People talk beside this bench pump, so the shake of its pumping unit must be kept out of the case. The unit weighs 0.53 kg, runs at 3,000 rpm and stands on four soft mounts.

- No more than about 15% of the vertical shake at 50 Hz may pass.
- Each mount stands on a flat tray, round a steel post 4.2 mm across and 12.8 mm high. A 10 mm washer is screwed on top of the post.
- The unit's bracket is 2 mm thick, with a 9 mm hole round each post. Its underside is 8 mm above the tray.
- Post and washer are stops for rough transport. In normal running only the mount's lower end may touch them.
- Above the bracket there is room for 13 mm across.
- Each mount carries 1.3 N at rest.
- It must go on without tools or adhesive.
- Air inside the case is dry to damp and oil-free, and warmer than the room's 5 to 40 °C.
- 12,000 a year.

Passing 15% at 50 Hz needs a bounce below about 18 Hz, so each mount may be no stiffer than about 1.7 N/mm. A solid rubber plug 12 mm across and 8 mm high, at about 1.5 MPa, gives 21 N/mm. The unit would then bounce at 64 Hz, and the mounts would amplify the shake.

The mount is therefore a hollow bellows with a 1 mm wall, in natural rubber of 40 Shore A. I estimate 1.5 N/mm, to be tested. That gives √(6,000 / 0.53) / 2π = 17 Hz, and about 13% passes.

The 12 mm barrel carries the bracket. Above it, a 9 mm waist fills the bracket's hole, and an 11 mm lip snaps through and holds. The foot is 8 mm across with a 4 mm bore, so it grips the 4.2 mm post and keeps the barrel from rolling down over it.

Elsewhere the inside is at least 7 mm wide, 1.4 mm clear of the post. The top ends 1.3 mm below the washer.

It is compression-moulded round a loose core and stripped off.

The model, in FreeCAD:

```python
"""Isolator. 
Only its foot grips the standoff; standoff and washer stand 1.3 or more clear of the rest, as stops for transport."""

import FreeCAD as App
import Part
from FreeCAD import Vector

BRACKET_T = 2
ISOLATOR_D, ISOLATOR_WALL, ISOLATOR_R, ISOLATOR_LOW, ISOLATOR_LIP, ISOLATOR_BORE, ISOLATOR_FOOT, WAIST_D = 12, 1, 2.5, 8, 1.5, 4, 8, 9
ISOLATOR_H = ISOLATOR_LOW + BRACKET_T + ISOLATOR_LIP


def cylinder(d, z0, z1):
    return Part.makeCylinder(d / 2, z1 - z0, Vector(0, 0, z0))


def height(edge):
    return edge.CenterOfMass.z


def isolator_body(wall=0):
    """Foot, barrel and waist; with a wall, the room inside them."""
    barrel = cylinder(ISOLATOR_D - 2 * wall, ISOLATOR_LIP + wall, ISOLATOR_LOW - wall)
    barrel = barrel.makeFillet(ISOLATOR_R - wall, [min(barrel.Edges, key=height)])
    barrel = barrel.makeFillet(ISOLATOR_LIP - wall, [max(barrel.Edges, key=height)])
    foot = cylinder(ISOLATOR_BORE + 2 * (ISOLATOR_WALL - wall), 0, ISOLATOR_LOW / 2)
    waist = cylinder(WAIST_D - 2 * wall, ISOLATOR_LOW / 2, ISOLATOR_H)
    return barrel.fuse(foot).fuse(waist).removeSplitter()


foot = cylinder(ISOLATOR_FOOT, 0, ISOLATOR_LOW / 2)  # keeps the barrel from rolling down over its foot
lip = cylinder(WAIST_D + 2 * ISOLATOR_WALL, ISOLATOR_LOW + BRACKET_T, ISOLATOR_H)
lip = lip.makeChamfer(0.7, [max(lip.Edges, key=height)])

isolator = isolator_body().fuse(foot).fuse(lip).removeSplitter()
isolator = isolator.cut(isolator_body(ISOLATOR_WALL)).removeSplitter()

result = isolator
Part.show(result)
```
